A toy figure stands and walks on two flat wheels side by side, and one wheel must turn the other. Heights are from the sole.
- The sole centres are 38.8 mm apart. Each axis leans 5 degrees, toward the other at the top.
- They turn at equal speed in opposite directions, and each may rock 2.5 degrees sideways while it runs.
- The soles must not touch each other.
- Axle: a hexagon, 3.2 mm across flats and 3.2 mm long, enters from above, with its shoulder at 7 mm. It is pushed in by hand and can be removed. On one of the wheels it is the foot of a split pin, whose slit runs 1.6 mm down into the hexagon.
- The beam above touches the wheel's top at 5 mm, and its bearing begins at 7.2 mm.
- The underside carries a white film disc, 30 mm across, and a socket for a 3.75 mm split pin, 5.2 mm off centre.
- Load: the toy's 1.4 N on one wheel, and 0.083 N m.

Gear teeth would bind as the wheels rock, so 18 plain lugs do the driving. They are 3.5 mm wide at the drum and 2.3 at the tip, with generous gaps. They reach 19.8 mm from the axis, which gives about 1.3 mm of overlap, or 1 mm while both wheels rock steeper. Their undersides rise outward by some 20 degrees. Lugs that reached 20.5 mm would overlap by about 2.7 mm, and pass 0.6 mm over the other wheel's sole while neither wheel rocks. But a wheel that rocks 2.5 degrees flatter lifts the inner edge of its sole by 0.8 mm, and the other's lugs would then strike that edge, being about 0.2 mm too low. At 19.8 mm they end short of the other sole however the wheels rock.

The sole itself has a radius of 18.3 mm, which leaves about 2 mm between the two. It is dished 3.3 mm deep, so the wheel stands on a narrow outer ring, as wide a base as the sole allows, and the disc is kept off the floor.

A hub on top makes room for the hexagon's full length. Its socket has 0.1 mm of play, and three crush ribs at the bottom do the gripping. A 2.4 mm hole beneath lets the axle be pushed out once the disc is peeled off. The wheel is moulded in ABS, parted under the lugs.

CAD program (build123d, mm):

```python
"""Foot wheel. Its sole on z = 0. The lugs of the two wheels mesh, and end short of the other's sole however the wheels rock."""

import math
from build123d import *

DRAFT = 1
DEEP_DRAFT = 0.55
COVE = 0.7
PLAY = 0.1
LEAD = 0.3
CRUSH, CRUSH_R, CRUSH_L = 0.2, 0.4, 1.6  # crush ribs: their press fit, their radius, their length in a socket that drives
SOCKET_D = 3.9
STUD_HOLE = 2.4
HUB_D = 6.4
WHEEL_H, WHEEL_R, WHEEL_EDGE, SOLE_R, SOLE_T = 5, 17, 0.8, 18.3, (0.8, 1.1)  # the sole's flange, at its rim and at the drum
DISH_R = 15.9
DISH_Z = 3.3
WHEEL_BOSS_AT = (5.2, 0)
WHEEL_BOSS_Z = 0.4
LUGS, LUG_R, LUG_W, LUG_Z, LUG_WALL, LUG_HOLLOW = 18, 19.8, (3.5, 2.3), (1.35, 4.6), 0.95, 0.9  # width at root and tip; underside at the tip, top
KEY_AF = 3.2
KEY_L = 3.2
WHEEL_HUB_Z = 7


def sin(degrees):
    return math.sin(math.radians(degrees))


def cos(degrees):
    return math.cos(math.radians(degrees))


def tan(degrees):
    return math.tan(math.radians(degrees))


def toward(start, distance, degrees):
    return start[0] + distance * cos(degrees), start[1] + distance * sin(degrees)


CUT = Mode.SUBTRACT


def polygon(points):
    return Face(Wire.make_polygon(points))


def Pad(sketch, z0, z1, draft=0, mode=Mode.ADD):
    """A sketch extruded from z0 to z1. Its walls lean in by draft on the way."""
    solids = [Solid.extrude(face.moved(Pos(0, 0, z0)), (0, 0, z1 - z0)) for face in sketch.faces()]
    if draft:
        neutral = Plane((0, 0, z0), z_dir=(0, 0, z1 - z0))
        solids = [s.draft([f for f in s.faces() if abs(f.normal_at().Z) < 0.5], neutral, draft) for s in solids]
    return BasePartObject(Part(solids), mode=mode)


def Turned(profile, mode=Mode.ADD):
    """A profile of (radius, z) revolved about z."""
    return BasePartObject(Part([Solid.revolve(polygon([(r, 0, z) for r, z in profile]), 360, Axis.Z)]), mode=mode)


def Rod(d, z0, z1, draft=0, mouth=0, tip=0, mode=Mode.ADD):
    """A boss, peg or hole of diameter d at z0, drafted toward z1. mouth flares it at z0, tip chamfers it at z1."""
    way, r0, r1 = math.copysign(1, z1 - z0), d / 2, d / 2 - abs(z1 - z0) * tan(draft)
    start = [(r0 + mouth, z0), (r0, z0 + way * mouth)] if mouth else [(r0, z0)]
    end = [(r1, z1 - way * tip), (r1 - tip, z1)] if tip else [(r1, z1)]
    return Turned([(0, z0), *start, *end, (0, z1)], mode=mode)


def hexagon(across_flats):
    return polygon([toward((0, 0), across_flats / 2 / cos(30), 30 + 60 * k) for k in range(6)])


def hexagon_hole(across_flats, z0, z1):
    """With a lead-in at z0."""
    Pad(hexagon(across_flats), z0, z1, mode=CUT)
    Pad(hexagon(across_flats + 2 * LEAD), z0, z0 + math.copysign(LEAD, z1 - z0), 45, mode=CUT)


def crush_ribs(d, z0, z1, lead=0):
    """Three round the wall of a hole, from z0 to z1. They flatten on a peg or stud of size d, and take up the moulds' scatter."""
    with PolarLocations((d - CRUSH) / 2 + CRUSH_R, 3):
        Rod(2 * CRUSH_R, z1, z0, tip=lead)


def drive_socket(across_flats, z0, z1):
    """For a hexagon that is pushed in by hand at z0 and stops at z1. The walls guide and drive it; only the ribs at the bottom grip."""
    hexagon_hole(across_flats + PLAY, z0, z1)
    crush_ribs(across_flats, z1 + math.copysign(CRUSH_L, z0 - z1), z1, CRUSH)


LUG_RISE = (LUG_Z[0] - SOLE_T[0]) / (LUG_R - SOLE_R)  # slope of the lugs' undersides


def lug_outline(inset=0):
    """One lug, on +x. Its straight flanks run from inside the drum to its square tip."""
    slope, root = (LUG_W[0] - LUG_W[1]) / 2 / (LUG_R - WHEEL_R), WHEEL_R - 0.5 - inset
    return [(x, side * (LUG_W[1] / 2 + (LUG_R - x) * slope - inset)) for x, side in ((root, -1), (LUG_R - inset, -1), (LUG_R - inset, 1), (root, 1))]


def way(place, x=0, y=0, z=1):
    return [round(v, 5) for v in (place * Pos(x, y, z)).position - place.position]


with BuildPart() as lug:
    with BuildSketch() as block:
        Polygon(*lug_outline(), align=None)
        fillet(block.vertices().group_by(Axis.X)[-1], LEAD)
    Pad(block.sketch, SOLE_T[0], LUG_Z[1], DEEP_DRAFT)
    Pad(polygon(lug_outline(LUG_WALL)), LUG_Z[1], LUG_Z[1] - LUG_HOLLOW, DRAFT, mode=CUT)
    Turned([(SOLE_R, SOLE_T[0]), (SOLE_R + 4, SOLE_T[0]), (SOLE_R + 4, SOLE_T[0] + 4 * LUG_RISE)], mode=CUT)
with BuildPart() as wheel:
    Rod(2 * WHEEL_R, SOLE_T[0], WHEEL_H, DEEP_DRAFT)
    fillet(wheel.edges().group_by(Axis.Z)[-1], WHEEL_EDGE)
    Turned([(0, 0), (SOLE_R - 0.2, 0), (SOLE_R, LEAD), (SOLE_R, SOLE_T[0]), (WHEEL_R - PLAY, SOLE_T[1]), (0, SOLE_T[1])])
    with PolarLocations(0, LUGS):
        add(lug.part)
    with BuildPart(mode=CUT) as dish:
        Rod(2 * DISH_R, 0, DISH_Z, DRAFT, mouth=LEAD)
        fillet(dish.edges().group_by(Axis.Z)[-1], COVE)
        with Locations(WHEEL_BOSS_AT):  # boss round the split pin's socket
            Rod(HUB_D, WHEEL_BOSS_Z, WHEEL_H, -DRAFT, mode=CUT)
    with Locations(WHEEL_BOSS_AT):
        Rod(SOCKET_D, WHEEL_BOSS_Z, DISH_Z, DRAFT, mouth=LEAD, mode=CUT)
    Rod(HUB_D, WHEEL_H, WHEEL_HUB_Z, DRAFT, tip=LEAD)  # it stands in the beam's hollow
    drive_socket(KEY_AF, WHEEL_HUB_Z, WHEEL_HUB_Z - KEY_L)  # its ribs grip the hexagon below the slit of the split axle, so that one's prongs stay spread
    Rod(STUD_HOLE, WHEEL_H, DISH_Z, mode=CUT)  # under the disc; it clears the split axle's gate, and lets the axle be pushed out

result = wheel.part
```
